- Hand lever of an over-centre latch that pulls an outdoor box's door onto its seal.
- Datum: the pivot axis, with the lever shut and pointing rearward.
- Seat: 22 mm wide, with a 2.5 mm rivet through it. Its cap is flush with the lever's outer face, 5.5 mm outside the axis, and reaches 5.5 mm rearward.
- Stop on the seat: 19.5 to 21.5 mm rearward, 4.5 mm outside the axis.
- Loop: 2 mm wire whose ends hook inward from both sides, 13.5 mm behind the pivot at the same height. They need to turn freely.
- The loop's legs are 29 mm apart inside.
- Pull: up to 220 N, shared by two sides.
- A gloved fingertip must be able to lift it.
- 40,000 a year.

Two ears joined by a web suit a progressive die: one 1 mm stainless blank, three bends with an inside radius of one thickness.

The lever is 24.6 mm wide, which leaves 22.6 mm between the ears, 0.3 mm clear of the seat on each side. Each ear carries a 2.6 mm pivot hole and a 2.7 mm hole for the wire. The wire bears on 2 × 1 = 2 mm² of each ear, so 110 N gives 55 MPa.

With the lever shut, the web starts 7 mm behind the pivot, 1.5 mm clear of the seat's cap, and lands on the stop. The stop is as wide as the seat, 22 mm, but the web is flat inside over only 20.6 mm, so the stop's two corners meet the bends about 0.15 mm early. The seat's designer is asked to chamfer them by 1 mm, which leaves 20 mm to land on the flat, even with the lever 0.3 mm to one side. Past the web the tail rises 12 degrees, so a fingertip gets under it, and its corners are well rounded. It ends 39.5 mm from the pivot, nearly three times the wire's distance, which makes the pull easy to overcome.

The web starts there because it must also pass the seat's cap as the lever lifts. Its inner edge swings √(7² + 4.5²) = 8.32 mm from the pivot, and the cap's corner lies at √(5.5² + 5.5²) = 7.78 mm. Of the 0.54 mm between them, the rivet's play in the 2.6 mm holes of lever and seat can take 0.1 mm. A web that started at 6.5 mm would pass by only 0.13 mm, and with that play its edge might scrape the cap.

CAD program (CadQuery, mm):

```python
"""Latch lever. Its outer face lies on z = 0 and z points into the box. The pivot axis is at y = 0, z = 5.5, and the tail points rearward along y."""

import math

import cadquery as cq

LATCH_TOP = 143
PIVOT = (137.5, -7.5)
PIVOT_BORE = 2.6
LEVER_T, LEVER_BEND, LEVER_W, EAR_R = 1, 1, 24.6, 3.5
LEVER_CRANK, WEB_FROM, WEB_TO, FLANGE_R = 13.5, 7, 29.5, 6  # from the pivot
TAIL_FROM, TAIL_L, TAIL_R, TAIL_RISE = 31, 8.5, 6, 12
LEVER_AXIS = LATCH_TOP - PIVOT[0]  # both holes, under the lever's face
WIRE_D = 2
LEVER_HOLES = ((0, PIVOT_BORE), (LEVER_CRANK + 0.3, WIRE_D + 0.7))  # from the pivot, and diameter

fold = LEVER_T + LEVER_BEND
tail_w = LEVER_W - 2 * fold
diag = math.sqrt(0.5)

# half of the web and its bend
web = (
    cq.Workplane("XZ", origin=(0, WEB_FROM, 0))
    .moveTo(0, 0)
    .lineTo(tail_w / 2, 0)
    .threePointArc((tail_w / 2 + fold * diag, fold - fold * diag), (LEVER_W / 2, fold))
    .lineTo(LEVER_W / 2 - LEVER_T, fold)
    .threePointArc(
        (tail_w / 2 + LEVER_BEND * diag, fold - LEVER_BEND * diag), (tail_w / 2, LEVER_T)
    )
    .lineTo(0, LEVER_T)
    .close()
    .extrude(WEB_FROM - WEB_TO)
)

flange = (
    cq.Workplane("YZ", origin=(LEVER_W / 2 - LEVER_T, 0, LEVER_AXIS))
    .moveTo(0, -EAR_R)
    .lineTo(WEB_TO, -EAR_R)
    .lineTo(WEB_TO, EAR_R - FLANGE_R)
    .tangentArcPoint((-FLANGE_R, FLANGE_R))
    .lineTo(0, EAR_R)
    .threePointArc((-EAR_R, 0), (0, -EAR_R))
    .close()
)
for along, d in LEVER_HOLES:
    flange = flange.moveTo(along, 0).circle(d / 2)
flange = flange.extrude(LEVER_T)

lever = web.union(flange).mirror("YZ", union=True)

neck = cq.Workplane("XY", origin=(0, WEB_TO, 0)).box(
    tail_w, TAIL_FROM - WEB_TO, LEVER_T, centered=(True, False, False)
)
bend = (
    cq.Workplane("XZ", origin=(0, TAIL_FROM, 0))
    .center(0, LEVER_T / 2)
    .rect(tail_w, LEVER_T)
    .revolve(
        TAIL_RISE,
        (0, -LEVER_BEND - LEVER_T / 2, 0),
        (-1, -LEVER_BEND - LEVER_T / 2, 0),
    )
)

# raised for a fingertip
tail = (
    cq.Workplane("XY")
    .box(tail_w, TAIL_L, LEVER_T, centered=(True, False, False))
    .edges("|Z and >Y")
    .fillet(TAIL_R)
    .translate((0, 0, LEVER_BEND))
    .rotate((0, 0, 0), (1, 0, 0), -TAIL_RISE)
    .translate((0, TAIL_FROM, -LEVER_BEND))
)

result = lever.union(neck).union(bend).union(tail)
```
